A carrier for picked goods stands on this shelf at the back of a robot's mast. Take the mast rail's rear face, the centre plane and the carrier's underside as datums.

The carrier is 486 mm wide and reaches from 10 to 415 mm behind the rail. It weighs 6.3 kg and holds up to 36 kg. It must lift off by hand, yet not slide off when the robot brakes; an elastic cord round it hooks on at both sides, 266 mm behind the rail and 21 mm up. The rail takes M6 slot nuts at x = ±24 mm, at any height. Underneath, a welded aluminium bracket carries the load on two arms, which spread from the rail to x = ±222 mm, 326 mm back. The whole should stay within 600 mm in width. The picker's hands and knees come near its edges. Volume: 2,000.

The bracket does the carrying, so the shelf only has to spread the load and keep the carrier in place. A tray of 3 mm 5052 does that, and it can be welded to the bracket.

All four sides are bent up. Inside it measures 502 by 421 mm, which leaves 7 to 9 mm round the carrier: easy to drop in, and no way to slide off. The rear edge stands only 16 mm over the floor, so the carrier needs little lift to come out. The sides rise to 34 mm, and each has an 8 mm hole for the cord's hook. The front rises to 45 mm in the middle and takes two M6 screws, 31 mm up, that steady the shelf on the rail.

Eight holes of 72 mm take weight out of the floor. The upstands' upper corners are rounded by 5 mm for hands and knees. Laser and brake need no tool, and shelf and bracket are powder coated as one.

CAD program (build123d, mm):

```python
"""Tote shelf, for the carrier. The rail's rear face lies at y = -186 and the carrier's underside at z = 455; +y points to the rear."""

import math
from build123d import *

def tan(degrees):
    return math.tan(math.radians(degrees))


def polar(r, degrees):
    return r * math.cos(math.radians(degrees)), r * math.sin(math.radians(degrees))


def both_x(*points):
    """The points and their twins across the centre plane."""
    return [(side * p[0], *p[1:]) for p in points for side in (1, -1)]


SHEET, SHEET_R = 3, 3  # thickness of the sheet and its inside bend radius
CLEAR = {3: 3.4, 4: 4.5, 5: 5.5, 6: 6.6, 8: 9}  # clearance holes, ISO 273
MAST_BACK = -198
BEND = SHEET + SHEET_R  # from the start of a square bend to its outside
RAIL_T = 12
RAIL_SLOT_X = 24
RAIL_FACE = MAST_BACK + RAIL_T
SHELF_Z, SHELF_X, SHELF_END = 452, 254, 241
SHELF_FRONT = [(198, 468), (112, 500)]  # x and z of the upstand that is bolted to the rail
SHELF_SIDE, SHELF_LIP = [(-165, 466), (50, 486), (110, 486), (205, 466)], (150, 468)
CORD_HOLE = (80, 476)
SHELF_SCREWS = both_x((RAIL_SLOT_X, 486))
FROM_EDGE = (Align.CENTER, Align.MIN)


def level(z):
    return Plane.XY.offset(z)


def across(y):
    """The plane at y, drawn in x and z; its normal is -y."""
    return Plane.XZ.offset(-y)


def along(x):
    """The plane at x, drawn in y and z; its normal is +x."""
    return Plane.YZ.offset(x)


def pegs(plane, points, d, height, draft=0.0, mode=Mode.ADD):
    """Round bosses or holes that rise from a plane, d across at the plane, narrowing by the draft."""
    way, end = plane.z_dir * math.copysign(1, height), d / 2 - abs(height) * tan(draft)
    seats = [Plane(plane.from_local_coords(p), z_dir=way) for p in points]
    for peg in [Solid.make_cone(d / 2, end, abs(height), s) if draft else Solid.make_cylinder(d / 2, abs(height), s) for s in seats]:
        add(peg, mode=mode)


def holes(plane, points, d, depth, draft=0.0):
    pegs(plane, points, d, depth, draft, Mode.SUBTRACT)


def fold(flat, at, way, length, angle, t=SHEET, r=SHEET_R):
    """Adds a bend to the sheet that lies on the plane flat, at the edge whose middle is at and which faces way. Returns the flange's plane: x along the bend, y away from it."""
    out = flat.from_local_coords(polar(1, way)) - flat.origin
    edge = Plane(flat.from_local_coords(at), x_dir=out.cross(flat.z_dir), z_dir=flat.z_dir)
    hinge = Axis(edge.from_local_coords((0, 0, t + r if angle > 0 else -r)), edge.x_dir * math.copysign(1, angle))
    corners = [edge.from_local_coords((x, 0, z)) for x, z in ((-length / 2, 0), (length / 2, 0), (length / 2, t), (-length / 2, t))]
    add(Solid.revolve(Face(Wire.make_polygon(corners)), abs(angle), hinge))
    origin = hinge.position + (edge.origin - hinge.position).rotate(Axis((0, 0, 0), hinge.direction), abs(angle))
    return Plane(origin, x_dir=edge.x_dir, z_dir=edge.z_dir.rotate(Axis((0, 0, 0), hinge.direction), abs(angle)))


def upstand(flat, at, way, corners, length, t=SHEET):
    """Adds a square bend and a flange with the given corners (along the bend, height), which stands on the bend's whole length."""
    plane = fold(flat, at, way, length, 90)
    with BuildSketch() as outline:
        Polygon((-length / 2, 0), (length / 2, 0), *corners, align=None)
        fillet(outline.vertices().filter_by(lambda v: v.Y > 1), 5)
    extrude(plane * outline.sketch, amount=t, dir=plane.z_dir)
    return plane


flat, front, back, edge, low = level(SHELF_Z), RAIL_FACE + BEND, SHELF_END - BEND, SHELF_X - BEND, SHELF_Z + BEND
with BuildPart() as shelf:
    with BuildSketch(flat) as floor:
        with Locations((0, front)):
            Rectangle(2 * edge, back - front, align=FROM_EDGE)
        fillet(floor.vertices(), 12)
        with Locations(*both_x((185, -80), (60, 40), (110, 160)), (0, -80), (0, 160)):
            Circle(36, mode=Mode.SUBTRACT)
    extrude(amount=SHEET)
    upstand(flat, (0, front), -90, [(side * x, z - low) for side in (1, -1) for x, z in SHELF_FRONT[::side]], 2 * SHELF_FRONT[0][0])
    upstand(flat, (0, back), 90, [(side * SHELF_LIP[0], SHELF_LIP[1] + 3 - low) for side in (1, -1)], 2 * SHELF_LIP[0])
    middle = (SHELF_SIDE[0][0] + SHELF_SIDE[-1][0]) / 2
    for side, way in ((1, 0), (-1, 180)):
        upstand(flat, (side * edge, middle), way, [(side * (middle - y), z + 3 - low) for y, z in SHELF_SIDE[::side]], SHELF_SIDE[-1][0] - SHELF_SIDE[0][0])
    holes(across(RAIL_FACE), SHELF_SCREWS, CLEAR[6], -SHEET)
    holes(along(-SHELF_X), [CORD_HOLE], 8, 2 * SHELF_X)  # for the elastic cord

result = shelf.part
```
